This part ends the drive line of a therapy glove's thumb, and couples it to a clip on the hand.

Heights are from the clip's underside:

- The clip is 14.5 mm long and 4.5 mm high, with a slot open to one side. The slot is 5 mm wide at the top; from 1.8 to 3.2 mm it widens to 7.8 mm. A pocket in its floor can take a detent ball.
- The line's axis runs 8.5 mm high, along the clip.
- At the rear, a conduit end with an M5 thread, 7 mm long, screws in. A 2.5 mm rod slides through and leaves at the front, at changing angles.
- The rod's thrust puts up to 66 N on the part, along the axis.
- It goes in and out sideways by hand, with the rod in place, and swivels when in.
- A press-in ball plunger, 3 mm in diameter and 4 mm long, is available. The length includes a collar at its ball end, 3.6 mm in diameter and 0.6 mm thick.
- 300 a year.

The line must swivel and come out sideways, so the plug stands on a round stud. Its flange is 7.5 mm wide and 1.2 mm thick, its neck 4.7 mm; both have 0.3 mm of play in the clip. A mould forms stud and crossing barrel in one shot, and acetal can be tapped cleanly afterwards.

The thrust acts about 4.6 mm above the middle of the slot's lip and tips the plug with 66 x 4.6 = 300 N mm. On the hollow neck alone that means 35 MPa in bending. So the barrel, 8 mm in diameter and 19 mm long, lies on both ends of the clip's top. The neck then takes the thrust in shear, at 6 MPa, and a pull of some 47 N, or 4 MPa. Its root has a radius of 0.25 mm.

The ball plunger is pressed into the stud from below. The M5 thread is tapped after moulding, 8.3 mm deep. The 2.8 mm bore opens to 4.4 mm over its last 6 mm, so the rod can leave at an angle.

The part in CadQuery (millimetres):

```python
"""Thumb plug."""

import cadquery as cq

SHEATH_BORE = 2.8
FERRULE_THREAD = 5
FERRULE_TAP_L, FERRULE_DRILL_L = 8.3, 9.6
CLIP_H = 4.5
CLIP_FLOOR = 1.8
THUMB_SLOT_W = 5  # too narrow for the plug of a finger's line
CLIP_UNDERCUT_W, CLIP_UNDERCUT_H = 7.8, 1.4
MOULDED_PLAY, PLUG_PLAY = 0.2, 0.3
PLUG_REAR_X, PLUG_NOSE_X, PLUG_AXIS_Z = -12, 7, 8.5
PLUG_BARREL_D = 2 * (PLUG_AXIS_Z - CLIP_H)  # lies on both ends of the clip's top, so that the line's thrust doesn't pry on the stud alone
PLUG_FLARE_D, PLUG_FLARE_L, PLUG_ROOT_R = 4.4, 6, 0.25
PLUNGER_L = 4
PLUNGER_SEAT_D = 2.92
PLUNGER_COLLAR_D = 3.6
PLUNGER_COLLAR_H = 0.6
CORES = {3: 2.5, 4: 3.3, 5: 4.2}  # tap drills


def plug_bore():
    """The ferrule's thread, the sheath's bore and the flare, turned about the plug's axis."""
    tap_end, drill_end = PLUG_REAR_X + FERRULE_TAP_L, PLUG_REAR_X + FERRULE_DRILL_L
    thread, core, bore = FERRULE_THREAD / 2, CORES[FERRULE_THREAD] / 2, SHEATH_BORE / 2
    return (
        cq.Workplane("XZ", origin=(0, 0, PLUG_AXIS_Z))
        .polyline([
            (PLUG_REAR_X, 0), (PLUG_REAR_X, thread), (tap_end, thread),
            (tap_end, core), (drill_end, core), (drill_end, bore),
            (PLUG_NOSE_X - PLUG_FLARE_L, bore), (PLUG_NOSE_X, PLUG_FLARE_D / 2), (PLUG_NOSE_X, 0),
        ])
        .close()
        .revolve(360, (0, 0), (1, 0))
    )


def plunger_seat(reach):
    collar, step, top = (PLUNGER_COLLAR_D + 0.1) / 2, CLIP_FLOOR + PLUNGER_COLLAR_H, CLIP_FLOOR + PLUNGER_L + MOULDED_PLAY
    return (
        cq.Workplane("XY", origin=(0, 0, CLIP_FLOOR - reach))
        .circle(collar)
        .extrude(step - CLIP_FLOOR + reach)
        .union(cq.Workplane("XY", origin=(0, 0, CLIP_FLOOR)).circle(PLUNGER_SEAT_D / 2).extrude(top - CLIP_FLOOR))
    )


def plug_stud(slot_w):
    flange, neck, lip = (CLIP_UNDERCUT_W - PLUG_PLAY) / 2, (slot_w - PLUG_PLAY) / 2, CLIP_FLOOR + CLIP_UNDERCUT_H - MOULDED_PLAY
    return (
        cq.Workplane("XZ")
        .moveTo(0, CLIP_FLOOR)
        .lineTo(flange, CLIP_FLOOR)
        .lineTo(flange, lip - 0.2)
        .lineTo(flange - 0.2, lip)
        .lineTo(neck + PLUG_ROOT_R, lip)
        .tangentArcPoint((neck, lip + PLUG_ROOT_R), relative=False)
        .lineTo(neck, PLUG_AXIS_Z)
        .lineTo(0, PLUG_AXIS_Z)
        .close()
        .revolve(360, (0, 0), (0, 1))
    )


result = (
    cq.Workplane("YZ", origin=(PLUG_REAR_X, 0, PLUG_AXIS_Z))
    .circle(PLUG_BARREL_D / 2)
    .extrude(PLUG_NOSE_X - PLUG_REAR_X)
    .faces(">X")
    .edges()
    .fillet(0.6)
    .union(plug_stud(THUMB_SLOT_W))
    .cut(plug_bore())
    .cut(plunger_seat(1))
)
```
